- Guides an encoder's shaft and closes its housing from above.
- Heights from the board's top, x and y from the shaft axis.
- Shaft: 3.95 mm journal; the shoulder of its 6 mm head comes down to z 11.4.
- Retaining ring: 0.35 mm wire, 4.35 mm outside, centred at z 5.55; must stop the shaft after 0.1 mm of upward travel.
- Below: base top at z 2.9 with four 1.15 mm holes, 1 mm deep, at x, y ±4.3.
- Detent spring: 0.08 mm thick, 9.1 mm across, top face at z 3.3, two 0.72 mm holes at y ±3.5; its wings rise to z 3.5.
- Rotor hub: 4.5 mm across, up to z 4.
- Clamping frame: plate from z 4.2 to 4.6 with an 8.4 mm window and 2.3 mm notches, one ending at y 4.8, the other open through the -y edge; side walls at y ±5.5.
- Load: 98 N upward from the ring.
- 500,000 a year.

A flange, a tube and pegs in one piece at this volume point to die-cast zinc, with the bore sized afterwards to 4 mm. That leaves 0.05 mm of play over about 5 mm of guide.

The tube is 7 mm across at its foot, with 1° of draft, and ends at z 11.2, which is 0.2 mm below the pressed shoulder. Inside, a 45° cone meets the bore at z 5.9. It stops the ring after 0.1 mm and pushes it inward, into the shaft's groove, under a pull.

The flange is hollowed to z 3.6 so the spring's wings can lift, which leaves a 0.6 mm roof. Two pads bring the spring down to z 3.3, and 0.7 mm pegs through its holes are staked into 1.1 mm heads.

An 8.2 mm collar fills the frame's window, and its 2.1 mm keys stop the bushing from turning. Four drafted pegs, 1.1 mm at the root, locate it on the base.

CAD program (CadQuery, mm):

```python
"""Bushing."""

from math import radians, tan
import cadquery as cq

PLAY, DRAFT = 0.1, 1
BODY_R = 0.8
BASE_H = 2.9
WAIST_L, WAIST_W = 9.6, 11                                      # where the frame's skirts lie
ROOM_D = 9.6
DOWEL_D = 1.1
DOWEL_H = 0.8
DOWEL_SPAN = 8.6
FLANGE_L, FLANGE_W, FLANGE_Z = 11.8, 11.5, 4.2
TUBE_D, TUBE_Z, CHAMFER, COLLAR_D, KEY_W = 7, 11.2, 0.5, 8.2, 2.1
KEY_BACK = 4.7                                                  # rear key and notch stop short of the bend
BORE_D, MOUTH, SEAT_D, SEAT_Z, CEILING_Z = 4, 0.25, 5, 5.9, 3.6         # the ring's 45 degree seat meets the bore at SEAT_Z
FRAME_T = 0.4
FRAME_R = 0.2
SKIRT_L = 8.8
PEG_D = 0.7
HEAD_D = 1.1
HEAD_H = 0.15
SPRING_T = 0.08
SPRING_Z = 3.3
SPRING_PEG_Y = 3.5
WINDOW_W = 5
PAD_W = 1.2
UP = (True, True, False)
TOP_Z = FLANGE_Z + FRAME_T


def peg(sheet_t, staked):
    """Points down from z = 0, through a sheet; staking spreads its end into a head."""
    length = sheet_t + (0 if staked else HEAD_H * (HEAD_D / PEG_D) ** 2)
    p = cq.Workplane("XY").circle(PEG_D / 2).extrude(-length)
    if staked:
        p = p.union(cq.Workplane("XY", origin=(0, 0, -sheet_t)).circle(HEAD_D / 2).extrude(-HEAD_H))
    return p


def waist():
    return cq.Workplane("XY").rarray(1, WAIST_W + 1, 1, 2).box(WAIST_L, 1, TOP_Z, centered=UP)


def drafted(d, low, high, angle):
    """A round of diameter d at the height low, which narrows toward high."""
    top_r = d / 2 - (high - low) * tan(radians(angle))
    return cq.Workplane(obj=cq.Solid.makeCone(d / 2, top_r, high - low, pnt=cq.Vector(0, 0, low)))


def collar():
    """The bushing's collar with its two keys."""
    z = FLANGE_Z - FRAME_R
    length = KEY_BACK + WAIST_W / 2
    keys = (
        cq.Workplane("XY", origin=(0, KEY_BACK - length / 2, z))
        .rect(KEY_W, length)
        .extrude(FRAME_T + FRAME_R)
    )
    return cq.Workplane("XY", origin=(0, 0, z)).circle(COLLAR_D / 2).extrude(FRAME_T + FRAME_R).union(keys)


staked = True

p = (
    cq.Workplane("XY", origin=(0, 0, BASE_H))
    .placeSketch(cq.Sketch().rect(FLANGE_L, FLANGE_W).vertices().fillet(BODY_R))
    .extrude(FLANGE_Z - BASE_H, taper=2 * DRAFT)
    .cut(waist())
)
p = p.edges("|X").edges(">Z").filter(lambda e: e.Length() > SKIRT_L).fillet(FRAME_R)

tube = drafted(TUBE_D, TOP_Z, TUBE_Z, DRAFT).faces(">Z").edges().chamfer(CHAMFER)
neck = collar().union(tube)
neck = neck.edges(cq.selectors.NearestToPointSelector((0, 0, TOP_Z))).fillet(0.4)
p = p.union(neck)

p = p.cut(drafted(ROOM_D, BASE_H, CEILING_Z, 3 * DRAFT))      # the detent spring's room

# the ring's room; its conical seat wedges the ring into the groove
r = SEAT_D / 2 - PLAY
ring_room = (
    cq.Workplane("XZ")
    .polyline([(0, CEILING_Z), (SEAT_D / 2, CEILING_Z), (r, SEAT_Z + BORE_D / 2 - r), (0, SEAT_Z + BORE_D / 2)])
    .close()
    .revolve(360, (0, 0, 0), (0, 1, 0))
)
bore = (
    cq.Workplane("XZ")
    .polyline([
        (0, 0),
        (BORE_D / 2, 0),
        (BORE_D / 2, TUBE_Z - MOUTH),
        (BORE_D / 2 + MOUTH, TUBE_Z),
        (0, TUBE_Z),
    ])
    .close()
    .revolve(360, (0, 0, 0), (0, 1, 0))
)
p = p.cut(ring_room).cut(bore)

dowel = drafted(DOWEL_D, 0, DOWEL_H, 3 * DRAFT).rotate((0, 0, 0), (1, 0, 0), 180)
for x in (-DOWEL_SPAN / 2, DOWEL_SPAN / 2):
    for y in (-DOWEL_SPAN / 2, DOWEL_SPAN / 2):
        p = p.union(dowel.translate((x, y, BASE_H)))

# the detent spring's pads and pegs
pads = (
    cq.Workplane("XY", origin=(0, 0, SPRING_Z))
    .rarray(1, (WINDOW_W + ROOM_D) / 2, 1, 2)
    .box(PAD_W, (ROOM_D - WINDOW_W) / 2, CEILING_Z - SPRING_Z, centered=UP)
)
p = p.union(pads)
for y in (-SPRING_PEG_Y, SPRING_PEG_Y):
    p = p.union(peg(SPRING_T, staked).translate((0, y, SPRING_Z)))

result = p
```
